This is the inner housing of an SC fibre plug, rated V-0, which latches in the adapter and passes it 40 N of cord pull plus 9 N of spring force. Behind the free tip of its 2.499 mm ferrule, it offers the adapter a 4.8 to 4.9 mm bore and ridges 6.75 mm across, both ending at 7.3 mm; it stops a sprung 3.9 mm flange at 7.9 mm and keys into the flange's notches, 1.0 mm wide, 2.0 mm long and centred 2.05 mm off axis; and it fastens to a 4.05 mm metal body whose 5.6 mm collar, with flats 4.1 mm apart, lies from 16.4 to 18.6 mm, before a 4.7 mm neck that ends at 20.6 mm. A grip slides on it by 2 mm: hollow 5.7 mm square in front, with two corners cut 0.6 mm and two 1.0 mm, then 7.2 by 5.8 mm, it pushes forwards at 11.5 mm on anything over 6.6 mm across, and pulls backwards at 6.5 mm.

Thin walls and a snap call for an unfilled plastic, so this is PA6 V0, injection moulded with a core from each end.

The nose is 5.5 mm square round a bore that opens to 4.9 mm as moulded, which leaves 0.3 mm of wall; swollen in room air, the mouth is about 0.03 mm wider. Its unequal corners fit the grip one way up. The ridges are 0.8 mm long, so their front faces meet the grip's pull at 6.5 mm. Lugs 7.2 mm across take its push, with 0.3 mm of overlap a side.

Two 0.8 mm keys on the inner step engage the flange's notches.

A slit from the rear makes two arms. Each has a window for the collar, whose sides stop the flats from turning, and a hook that reaches 0.4 mm behind it. The hooks bear on 2 × 0.4 × 4.1 = 3.3 mm², or 15 MPa at 49 N. The arms' ends are thickened to 7.1 mm across, so the grip round them keeps them from letting go.

The model, in CadQuery:

```python
"""Frame. Its front face is on z = 0, 1.8 mm (FRAME_Z) behind the ferrule's tip, and +z runs toward the cord."""

from math import radians, sqrt, tan
import cadquery as cq

DRAFT = 0.5
SLOPE = tan(radians(DRAFT))
PLAY = 0.2
STROKE, TRAVEL = 2.0, 0.8  # release stroke of the grip, float of the ferrule
FERRULE_L = 10.5
HEAD_L = 3.3
SEAT_L = 2.6
NOTCH_W = 1.0
NOTCH_L = 2.0
NOTCH_AT = 2.05
COLLAR_D = 5.6
COLLAR_AT = 4.4
COLLAR_L = 2.2
COLLAR_FLATS = 4.1
FRAME_W, FRAME_H, FRAME_L, CORNERS = 5.5, 5.5, 18.6, (0.6, 1.0)  # the larger corners lie on the +y side
NOSE_BORE, NOSE_L, NOSE_FACE, STEP_L, STEP_BORE = 4.8, 5.5, 5.8, 0.6, 2.8
RIDGE_SPAN, RIDGE_W, RIDGE_L = 6.75, 3.5, 0.8
LUG_SPAN, LUG_W, LUG_L, LUG_LAND = 7.2, 1.8, 2.4, 0.6
FRAME_BORE, SLIT_W, SLIT_AT, HOOK, HOOKS_W, HOOKS_AT, HOOKS_RAMP = 4.1, 2.0, 7.0, 0.4, 7.1, 12.6, 2.4  # snap arms
BAR_L = 2.4
LUG_END = 9.4
FRAME_Z = 1.8
GRIP_Z = FRAME_Z + NOSE_L - RIDGE_L - STROKE - BAR_L
FLANGE_Z = FERRULE_L - SEAT_L
SPRING_Z = FLANGE_Z + HEAD_L
BODY_Z = SPRING_Z + TRAVEL
COLLAR_Z = BODY_Z + COLLAR_AT
BASE = (True, True, False)


def turned(outline):
    """A round solid from its (radius, z) outline."""
    return cq.Workplane("XZ").polyline(outline).close().revolve(360, (0, 0, 0), (0, 1, 0))


def symmetric(side, width):
    """A solid of the given width in y, from the (x, z) outline of its right side."""
    outline = side + [(-x, z) for x, z in reversed(side)]
    return cq.Workplane("XZ").polyline(outline).close().extrude(width / 2, both=True)


def keyed_body():
    """The frame's body, whose unequal corners fit the grip one way up."""
    return (
        cq.Workplane()
        .box(FRAME_W, FRAME_H, FRAME_L, centered=BASE)
        .edges("|Z and <Y").chamfer(CORNERS[0])
        .edges("|Z and >Y").chamfer(CORNERS[1])
    )


def nose_room():
    """The bore that takes the adapter's sleeve holder, and the hole that the ferrule floats in."""
    step = NOSE_L + STEP_L
    return turned([(0, 0), (NOSE_BORE / 2 + SLOPE * NOSE_L, 0), (NOSE_BORE / 2, NOSE_L),
                   (STEP_BORE / 2, NOSE_L), (STEP_BORE / 2, step), (0, step)])


def spring_room():
    """The frame's rear bore, with two keys for the flange and the slit between its snap arms"""
    step, end, hooks = NOSE_L + STEP_L, FRAME_L, COLLAR_Z + COLLAR_L - FRAME_Z
    mouth = SLIT_W / 2 + SLOPE * (end - SLIT_AT)
    bore = turned([(0, step), (FRAME_BORE / 2, step), (FRAME_BORE / 2 + SLOPE * (end - step), end), (0, end)])
    keys = (
        cq.Workplane(origin=(0, 0, step))
        .pushPoints([(-NOTCH_AT, 0), (NOTCH_AT, 0)])
        .circle((NOTCH_W - PLAY) / 2)
        .extrude(NOTCH_L - PLAY)
    )
    slit = symmetric([(SLIT_W / 2, SLIT_AT), (mouth, end)], FRAME_H).edges("|Y and <Z").fillet(0.45 * SLIT_W)
    # the hooks follow the collar's outline, so that each arm opens by HOOK only
    y = (COLLAR_FLATS + PLAY) / 2
    x = sqrt((COLLAR_D / 2) ** 2 - y**2) - HOOK
    reach = COLLAR_D / 2 - HOOK
    opening = (
        cq.Workplane(origin=(0, 0, hooks))
        .moveTo(-x, -y)
        .lineTo(x, -y)
        .threePointArc((reach, 0), (x, y))
        .lineTo(-x, y)
        .threePointArc((-reach, 0), (-x, -y))
        .close()
        .extrude(end - hooks, taper=-DRAFT)
    )
    return bore.cut(keys).union(slit).union(opening)


flank, lug_end = FRAME_W / 2, GRIP_Z + LUG_END - FRAME_Z

# the arms' ends are thickened round the collar, and guide the grip
arms = symmetric(
    [(flank - CORNERS[1], HOOKS_AT), (HOOKS_W / 2, HOOKS_AT + HOOKS_RAMP), (HOOKS_W / 2, FRAME_L)], FRAME_H
).edges("|Z").chamfer(0.4)

# bevelled corners lead into the grip
bevel = turned([(NOSE_FACE / 2, 0), (NOSE_FACE / 2 + 1, 0), (NOSE_FACE / 2 + 1, 1.5)])

# latch ridges
ridges = cq.Workplane(origin=(0, 0, NOSE_L - RIDGE_L)).box(RIDGE_SPAN, RIDGE_W, RIDGE_L, centered=BASE)

# lugs that the grip snaps over and pushes on
lugs = symmetric(
    [(flank, lug_end - LUG_L), (LUG_SPAN / 2, lug_end - LUG_LAND), (LUG_SPAN / 2, lug_end)], LUG_W
)

# windows for the collar, whose flats bear on their sides
windows = cq.Workplane(origin=(0, 0, COLLAR_Z - FRAME_Z)).box(
    HOOKS_W, COLLAR_FLATS + PLAY, COLLAR_L, centered=BASE
)

result = (
    arms.union(keyed_body())
    .cut(bevel)
    .union(ridges)
    .union(lugs)
    .cut(windows)
    .cut(nose_room())
    .cut(spring_room())
)
```
